Our mulcher steers by a hinge between its two frames. The rear frame carries two of these lugs, one above the other, and each holds a bearing boss of 130 mm diameter and 40 mm length on the steering axis.

With that axis as datum, the rear frame's end wall has its face 270 mm behind it. The wall is 910 mm wide between the frame's side plates. The front frame's end wall is 270 mm ahead and 690 mm wide over its own side plates, and it swings 45° each way. Its fork plates leave a slot of at least 46.5 mm for lug and bearing lip.

If the rear half hangs from the hinge, a lug sees 175 kN level along the machine, and one of them 72 kN vertically as well. Yearly need: 80.

The vertical load sets the thickness. 72 kN × 270 mm bends the lug at the wall; with the full 910 mm width and 40 mm of plate that gives 19.4 kNm / 243 cm³ = 80 MPa. The 40 mm also matches the boss and leaves 6.5 mm of the slot for the bearing's lip and play.

The root is as wide as the wall, so the load enters close to the side plates and does not bend the wall's middle. Forward of that the plate must taper. A square corner 455 mm out, level with the axis, would reach 455 × sin 45° = 322 mm towards the other frame's wall at full lock, and that wall is only 270 mm away.

The nose has a radius of 105 mm, which leaves 40 mm of steel ahead of the boss. To tear out forwards, the boss must shear at least that much on each side: 175,000 / (2 × 40 × 40) = 55 MPa. Level with the axis the taper leaves 99 mm on each side, and the pull there is 175,000 / (2 × 99 × 40) = 22 MPa. The hole is 0.3 mm over the boss. The lug is flame-cut from S355 plate, since 40 mm is more than most lasers cut. A flame cut does not hold 0.3 mm, so the hole is cut 5 mm small and bored to 130.3 mm. The bearing's own accurate bore is in the boss.

CAD program (OpenSCAD, mm):

```openscad
// Hinge lug.

$fn = 192;

LOOSE = 0.3;
WALL_GAP = 270;  // from the steering axis to the end wall of each frame
FRAME_X = 475;
FRAME_T = 20;
INSIDE_X = FRAME_X - FRAME_T;
LUG_T = 40;
HINGE_BOSS = 130;
HINGE_NOSE = 105;
CORNER_R = 60;

eps = 0.1;

module outline() {
    half = INSIDE_X;
    intersection() {
        hull() {
            circle(HINGE_NOSE);
            for (x = [CORNER_R - half, half - CORNER_R])
                translate([x, -WALL_GAP]) circle(CORNER_R);
        }
        square([2 * half, 2 * WALL_GAP], center = true);
    }
}

difference() {
    linear_extrude(LUG_T, center = true) outline();
    cylinder(d = HINGE_BOSS + LOOSE, h = LUG_T + 2 * eps, center = true);
}
```
